Please design the body of a push-in air fitting. It screws into a 1/4-18 NPT port (hand-tight 5.79 mm, then up to three turns) without tape or bottoming. All distances run from its port-end face.

The inner parts enter from the tube end. An O-ring, 3.68 x 1.78 mm, must seal on tube of 3.87 to 4.07 mm, which needs a stop. A ring 9.1 mm across, which shuts the seal in, stands at 8.8 mm. A brass sleeve, finished at 10.03 to 10.05 mm, is pressed home at 11.8 mm and must hold 108 N outward.

Fitters use a 9/16 in spanner at 12 N m, or a 1/8 in hexagon key through the tube end. The air passage must be at least 2.5 mm wide. Stay within 18 mm in length and width. Expect damp air, 0 to 60 °C and 15 bar at proof. Yearly: 500,000.

The outside is a taper thread plus spanner flats, so I turn it from 14 mm hexagon bar in free-cutting brass C360, nickel plated, with a PTFE coat on the thread. The shoulder sits at 10.5 mm; three turns past hand-tight reach 10.02 mm.

The bores step down toward the port, so one chucking cuts them all: 10 mm for the sleeve, 9.3 mm for the ring, 6.7 mm for the seal and 4.2 mm for the tube, which stops at 5.6 mm. The 6.7 mm bore squeezes the O-ring 21 to 26 %. The sleeve's seat is held to 9.98 to 10.00 mm, so the fit is always at least 0.03 mm tight, and its last 1 mm flares to spare the thin mouth.

A broached 3.2 mm hexagon is both key socket and airway. The weakest section is the thread's undercut, 11.6 mm over a 9.3 mm bore: 12 N m gives 67 MPa of shear there, well within brass.

CAD program (FreeCAD, mm):

```python
"""Body. The white sealant on its thread is a coat, and is not drawn."""

from math import atan, cos, degrees, radians, sin, tan

import FreeCAD as App
import Part
from FreeCAD import Vector

PITCH, TAPER, FLANK = 25.4 / 18, 1 / 16, 30
PIPE_D, CREST_D, ROOT_D, ROOT_FLAT = 13.72, 13.2, 11.06, 0.1
FACE_D = 11
THREAD_L = 10.5  # to the shoulder, undercut included; hand-tight and the standard's three turns with a spanner take 10.02
UNDERCUT_D, UNDERCUT_Z, UNDERCUT_R = 11.6, 9.7, 0.2  # the thread ends in an undercut, not a fading turn
THREAD_TURNS, THREAD_END = 7, 130  # the groove ends so many degrees from a corner of the hexagon
LEAD_L = (CREST_D - FACE_D) / (2 - TAPER)
CONE_L = (PIPE_D - CREST_D) / TAPER
BODY_L = 17.2
HEX_AF = 14  # 14 mm bar, the low limit for a 9/16 in spanner
HEX_D, HEX_FROM, HEX_TO, HEX_CHAMFER = 16, 11, 15.7, 30
MOUTH_D = HEX_D - 2 * (BODY_L - HEX_TO) / tan(radians(HEX_CHAMFER))
KEY_AF, PILOT_D = 3.2, 3.25  # airway, and socket for a 1/8 in key, ASME B18.3
SINK_D, SINK_ANGLE = 5.8, 118
POCKET_D, STOP_Z = 4.2, 5.6  # push-in socket for 5/32 in (3.97) or 4 mm tube
GLAND_D, GLAND_Z = 6.7, 6.5  # squeezes the seal 23 % once the tube is in
RECESS_D, RING_Z = 9.3, 8.8  # takes the support ring
SEAT_D, SLEEVE_Z = 10, 11.8  # the sleeve is pressed home on this step
MOUTH_L = 1  # the seat's lead-in, which keeps the press fit out of the thin mouth
LEAD_IN, LEAD_IN_L = 0.15, 0.4  # for tube, seal and sleeve


def polyline(points):
    """Lines through points given by radius and height."""
    return Part.makePolygon([Vector(r, 0, z) for r, z in points])


def revolved(wire):
    """Solid of revolution about the Z axis."""
    return Part.Face(wire).revolve(Vector(0, 0, 0), Vector(0, 0, 1), 360)


def hexagon(across_flats):
    """Hexagonal prism as long as the body, with a corner on +x."""
    radius = across_flats / 2 / cos(radians(30))
    corners = [Vector(radius * cos(radians(60 * i)), radius * sin(radians(60 * i)), 0) for i in range(6)]
    return Part.Face(Part.makePolygon(corners + corners[:1])).extrude(Vector(0, 0, BODY_L))


def thread_groove(z):
    """The taper thread's groove, from height z."""
    root, half = (ROOT_D + z * TAPER) / 2, PITCH / 2 - ROOT_FLAT / 4
    depth = (half - ROOT_FLAT / 2) / tan(radians(FLANK))
    helix = Part.makeLongHelix(PITCH, THREAD_TURNS * PITCH, root, degrees(atan(TAPER / 2)))
    profile = polyline([(root, -ROOT_FLAT / 2), (root + depth, -half), (root + depth, half),
                        (root, ROOT_FLAT / 2), (root, -ROOT_FLAT / 2)])
    groove = Part.Wire(helix.Edges).makePipeShell([profile], True, True)
    groove.Placement = App.Placement(Vector(0, 0, z), App.Rotation(Vector(0, 0, 1), THREAD_END))
    return groove


def undercut():
    """Radius and height from the thread's last crest down into the undercut, and along it to the shoulder's fillet."""
    return [(PIPE_D / 2, UNDERCUT_Z - (PIPE_D - UNDERCUT_D) / 2), (UNDERCUT_D / 2, UNDERCUT_Z),
            (UNDERCUT_D / 2, THREAD_L - UNDERCUT_R)]


def body_bore():
    """Radius and height along the bore, from its mouth: sleeve seat, ring recess, seal gland and tube pocket."""
    points = [(SEAT_D / 2 + LEAD_IN, BODY_L), (SEAT_D / 2, BODY_L - MOUTH_L), (SEAT_D / 2, SLEEVE_Z),
              (RECESS_D / 2, SLEEVE_Z), (RECESS_D / 2, RING_Z)]
    for d, top, floor in (GLAND_D, RING_Z, GLAND_Z), (POCKET_D, GLAND_Z, STOP_Z):
        points += [(d / 2 + LEAD_IN, top), (d / 2, top - LEAD_IN_L), (d / 2, floor)]
    return points


thread = polyline([(0, 0), (FACE_D / 2, 0), (FACE_D / 2 + LEAD_L, LEAD_L), (PIPE_D / 2, CONE_L), *undercut()])
fillet_r, fillet_z = UNDERCUT_D / 2 + UNDERCUT_R, THREAD_L - UNDERCUT_R  # centre of the fillet
fillet = Part.Arc(Vector(fillet_r - UNDERCUT_R, 0, fillet_z),
                  Vector(fillet_r - UNDERCUT_R * cos(radians(45)), 0, fillet_z + UNDERCUT_R * sin(radians(45))),
                  Vector(fillet_r, 0, THREAD_L)).toShape()
head = polyline([(fillet_r, THREAD_L), (PIPE_D / 2, THREAD_L), (HEX_D / 2, HEX_FROM), (HEX_D / 2, HEX_TO),
                 (MOUTH_D / 2, BODY_L), (0, BODY_L), (0, 0)])
body = revolved(Part.Wire(thread.Edges + [fillet] + head.Edges))

# spanner flats and key socket
body = body.common(hexagon(HEX_AF)).cut(hexagon(KEY_AF))
body = body.cut(Part.makeCylinder(PILOT_D / 2, BODY_L))
body = body.cut(Part.makeCone(SINK_D / 2, 0, SINK_D / 2 / tan(radians(SINK_ANGLE / 2))))

bore = body_bore()
body = body.cut(revolved(polyline([*bore, (0, STOP_Z), (0, BODY_L), bore[0]])))
body = body.cut(thread_groove(UNDERCUT_Z - THREAD_TURNS * PITCH))

result = body
Part.show(result)
```
